- Holds a diaphragm's inner edge on a regulator's sleeve, and is the sleeve's lower stop.
- Datum: the floor it stands on when the sleeve is down, flat between 15 and 24 mm in diameter; heights upwards.
- Sleeve, stainless steel: a 16 mm shoulder faces down at 3.6 mm. From it a thin tail, 13.5 mm outside and 12.5 mm inside, goes down as far as needed and can be formed.
- Diaphragm: upper face at 5.2 mm against the sleeve's 22 mm flange; web 0.8 mm; inner bead 16.9 to 18.9 mm in diameter, 2 mm high from the upper face, to be squeezed by about a fifth.
- Water must pass from the sleeve's bore to the diaphragm's underside, also when standing on the floor.
- Load: spring 8 N down; reverse pressure adds 151 N.
- Water and glycol, -20 to 120 °C; 50,000 a year.

One turned C360 brass ring, 22 mm outside and 4.4 mm high, does three jobs.

At the top, a pocket 19 mm wide and 0.8 mm deep takes the bead. With the plate's 2 mm web against the sleeve's shoulder, the pocket closes to 1.6 mm and squeezes the 2 mm bead by 20%. The lip round it ends at 4.4 mm, which leaves exactly the diaphragm's 0.8 mm.

In the middle, the web has a 13.55 mm hole for the tail. Below, an 18 mm recess, 1.6 mm deep, gives room to roll the tail over, so no screw or clip is needed.

What is left at the bottom is a foot 2 mm wide. At 159 N it bears on about 102 mm², or 1.6 MPa. A slot across it, 6 mm wide and 0.3 mm deep, lets water out on both sides while the plate stands on the floor.

The model, in CadQuery:

```python
"""Diaphragm plate. Its lip hooks the inner bead. Its foot stops the open sleeve on the closure's floor, and is slotted to let the water under the diaphragm."""

import cadquery as cq

PLAY = 0.1
SUMP_Z = 6
STEP_D = 16
TAIL_D = 13.5
CLAMP_Z = 11.2
FOLD_D = (22, 30)
FOLD_R = 0.3
WEB_T = 0.8
BEAD_GAP = 1.6
BEAD_ROOM = 1.5
PLATE_T, FOOT_BORE, FOOT_SLOT = 2, 18, (6, 0.3)

INNER_LIP_D = STEP_D + 2 * BEAD_ROOM
PLATE_H = CLAMP_Z - WEB_T - SUMP_Z
LIP_RISE = BEAD_GAP - WEB_T

plate = (
    cq.Workplane("XY")
    .circle(FOLD_D[0] / 2)
    .extrude(PLATE_H)
    .faces(">Z")
    .edges()
    .chamfer(FOLD_R)
    .faces(">Z")
    .workplane()
    .cboreHole(TAIL_D + PLAY / 2, INNER_LIP_D, LIP_RISE)
)

plate_foot = cq.Workplane("XY").circle(FOOT_BORE / 2).extrude(PLATE_H - LIP_RISE - PLATE_T)
foot_slot = cq.Workplane("XY").box(FOLD_D[1], *FOOT_SLOT, centered=(True, True, False))

result = plate.cut(plate_foot).cut(foot_slot)
```
